We need 320 a year of a screw element that shears and mixes polymer melt while still passing it forward. It takes up 22 mm of a screw, between neighbours that butt on both end faces, on a hexagonal shaft 9.96 mm across flats and 11.1 mm across its trimmed corners. The barrel bore is 22 mm. An identical element on a parallel shaft 18 mm away turns the same way at the same speed, set 90° ahead, and the two must wipe each other without touching. Seen from the drive end, both turn anticlockwise. The screw transmits 44 N m, and 138 N m in a jam. Melts reach 300 °C and may carry abrasive fillers.

Five two-lobed discs, each 4 mm thick and turned 45° from the last in the sense of a right-hand thread, shear the melt and still carry it forward. Tips of 21.7 mm leave 0.15 mm to the barrel. Roots of 13.7 mm and flanks of 17.7 mm radius leave 0.3 mm to the twin on its 18 mm centres.

Gaps of 0.5 mm between the discs, down to 13.5 mm diameter, keep a disc clear of the twin's next one, which stands at another angle. They also give the disc cutter its run-out.

The hexagonal bore is 10 mm across flats with 0.8 mm corner radii, which leaves about 1.1 mm of wall at the corners. M2 is hardened against abrasion. The blank is turned and broached, the lobes are milled in time with the hexagon, and the ends are ground after hardening, two meshing blocks side by side.

The model, in CadQuery:

```python
"""Kneading block."""

from math import acos, cos, degrees, radians, sin
import cadquery as cq


def polar(radius, angle):
    return radius * cos(radians(angle)), radius * sin(radians(angle))


SCREW_CENTRES = 18
SCREW_D = 21.7
SCREW_GAP = 0.3
CORE_FLATS = 10
CORE_R = 0.8
FLANK_R = SCREW_CENTRES - SCREW_GAP
ROOT_D, LOBE_LAND = 2 * FLANK_R - SCREW_D, 45 - degrees(acos(FLANK_R / SCREW_D))  # half the angle of a tip or a root
ELEMENT_L = {"Long element": 32, "Short element": 22, "Kneading block": 22, "Neutral block": 22, "Reverse element": 11}
DISCS, DISC_T, STAGGER = 5, 4, {"Kneading block": 45, "Neutral block": 90}


def lobes(z=0, turn=0):
    """The two-lobed section that wipes its twin: tips, roots, and flanks whose radius is the centre distance less the gap."""
    tip, root, half = SCREW_D / 2, ROOT_D / 2, LOBE_LAND
    sketch = cq.Workplane("XY", origin=(0, 0, z)).moveTo(*polar(tip, turn - half))
    for k, (here, there) in enumerate([(tip, root), (root, tip)] * 2):
        a = turn + 90 * k
        sketch = (
            sketch
            .threePointArc(polar(here, a), polar(here, a + half))
            .radiusArc(polar(there, a + 90 - half), -FLANK_R)
        )
    return sketch.close()


def core_bore(length):
    return (
        cq.Workplane("XY", origin=(0, 0, -1))
        .polygon(6, CORE_FLATS / cos(radians(30)))
        .extrude(length + 2)
        .edges("|Z")
        .fillet(CORE_R)
    )


def make_kneading_block(length, stagger):
    part = cq.Workplane("XY").circle((ROOT_D - 0.2) / 2).extrude(length)
    for k in range(DISCS):
        part = part.union(lobes(k * (length - DISC_T) / (DISCS - 1), k * stagger).extrude(DISC_T))
    return part.cut(core_bore(length))


result = make_kneading_block(ELEMENT_L["Kneading block"], STAGGER["Kneading block"])
```
